Powered lids cover two acid baths and the dryer. We need the deck's bearing block, in which a lid's arm swings through 90°.

Datum is the pivot axis, 50 mm above the deck, at the arm's middle. The arm, 60 mm wide with a hub of 18 mm radius, turns with a 12 mm steel pin at each side. On the right the actuator's 84 mm square flange, centred on the axis, seats 46 mm out. Its two M6 screws, 34 mm forward and up and 34 mm backward and down, reach 12 mm past it. The left pin ends 46 mm out. The deck has M5 threads in the middle, 32 mm before and 14 mm behind the axis. The lid begins 60 mm behind the axis.

Torque peaks at 13 N m, in acid fumes. The deck should stay below 60 °C, to be tested at the hot bath. 36 a year.

Arm, actuator and deck meet here, and both pins must line up. I therefore make it one U-shaped block, with the 12.2 mm pin bore drilled through both cheeks in one line.

PVC stands the fumes and mills easily; its limit is the 60 °C, so the test at the hot bath decides whether it can stay. The block ends 18 mm short of the lid.

The cheeks are 62 mm apart, 1 mm clear of the arm at each side. They are 15 mm thick, which puts the flange at 46 mm and gives the M6 screws their 12 mm of thread. The block is 84 mm deep, to back the whole flange.

The base is 20 mm thick. Its top lies 12 mm under the arm's hub, so 5 mm high M5 heads fit between. Lifting the lid presses the block on its rear edge. The front screw holds it at 74 mm: 13 / 0.074 = 176 N. Pressing the lid shut tips the block on to its front edge, only 56 mm from the rear screw. That screw has the higher pull, from the torque alone: 13 / 0.056 = 232 N.

CAD program (OpenSCAD, mm):

```openscad
// Lid bracket.

$fn = 96;
eps = 0.01;

CLEAR = 5.5;  // M5, ISO 273 medium
DECK_Z = 1100;
LID_AXIS = [520, 1150];
LID_ARM_W = 60;
LID_CHEEK = 15;
LID_FLANGE = 84;
LID_FACE = LID_ARM_W / 2 + 1 + LID_CHEEK;
LID_SHAFT_D = 12;
LID_BRACKET_FOOT = 20;
LID_BRACKET_SCREWS = [[0, -32], [0, 14]];
LID_ACTUATOR_SCREWS = [[-34, 34], [34, -34]];

foot = DECK_Z - LID_AXIS[1];

// A block centred on x and y, from z = bottom to z = top.
module block(x, y, bottom, top) {
    translate([-x / 2, -y / 2, bottom])
        cube([x, y, top - bottom]);
}

// A hole up along z that starts just below its face.
module drill(d, depth) {
    translate([0, 0, -eps])
        cylinder(d = d, h = depth + eps);
}

difference() {
    block(2 * LID_FACE, LID_FLANGE, foot, LID_FLANGE / 2);

    // Room for the arm between the cheeks
    block(LID_ARM_W + 2, LID_FLANGE + 2 * eps, foot + LID_BRACKET_FOOT, LID_FLANGE / 2 + eps);

    // Shaft
    translate([-LID_FACE, 0, 0])
        rotate([0, 90, 0])
            drill(LID_SHAFT_D + 0.2, 2 * LID_FACE + eps);

    // Actuator screws
    for (at = LID_ACTUATOR_SCREWS)
        translate([LID_FACE, at[0], at[1]])
            rotate([0, -90, 0])
                drill(6, LID_CHEEK + 3);

    // Foot screws
    for (at = LID_BRACKET_SCREWS)
        translate([at[0], at[1], foot])
            drill(CLEAR, LID_BRACKET_FOOT + eps);
}
```
